In a standard air cylinder, the fasteners that hold the end caps must also offer the customer's mounting threads. This nut does both jobs.
- It sits in a 12.8 mm hole, 25.3 mm deep from the cap's face, and bears on an aluminium floor round an 8.2 mm through hole.
- An M8 tie rod enters from below; its end stands 17 mm under the face.
- An M8 mounting screw enters from above and may go 16 mm deep.
- Assembly tightens the nut from outside with an 8 mm hexagon key to 14 N m, which gives 8.7 kN. The mounting screw takes 13 N m at most.
- Nothing may stand above the cap's face.
- 24,000 a year, indoors.

At 24,000 a year, a small round piece with a hexagon socket is work for cold forming. C10C steel flows easily, and after forming only the thread is left to cut. The nut is then zinc plated.

It is 25 mm long, so it lies 0.3 mm under the cap's face and the machine seats on the cap, not on the nut. It is 12.5 mm across with a 0.2 mm chamfer at its seat, which leaves 62 mm² outside the 8.2 mm hole: 8,700 / 62 = 140 MPa on the aluminium.

The socket is 8.1 mm across flats and 5 mm deep, wide enough for the M8 screw to pass. Below it one M8 thread runs right through. The mounting screw gets up to 10.7 mm of it and the tie rod 8.3 mm. A countersink at the mouth leads in both key and screw.

CAD program (CadQuery, mm):

```python
"""Sleeve nut. Its keyed end is at z = 0 and it points to -Z. The tie rod takes the lower part of the thread, the mounting screw the upper."""

import math

import cadquery as cq

TIE_THREAD = 8
SLEEVE_D, SLEEVE_KEY, SLEEVE_SINK_D, SLEEVE_EDGE = 12.5, 8.1, 9.6, 0.4  # for an 8 mm hexagon key
SLEEVE_L, SLEEVE_KEY_L, SLEEVE_SEAT_EDGE = 25, 5, 0.2

nut = (
    cq.Workplane("XY")
    .circle(SLEEVE_D / 2)
    .extrude(-SLEEVE_L)
    .faces(">Z")
    .edges()
    .chamfer(SLEEVE_EDGE)
    .faces("<Z")
    .edges()
    .chamfer(SLEEVE_SEAT_EDGE)
    .faces(">Z")
    .workplane()
    .cskHole(TIE_THREAD, SLEEVE_SINK_D, 90)
)
key = (
    cq.Workplane("XY")
    .polygon(6, SLEEVE_KEY / math.cos(math.pi / 6))
    .extrude(-SLEEVE_KEY_L)
)

result = nut.cut(key)
```
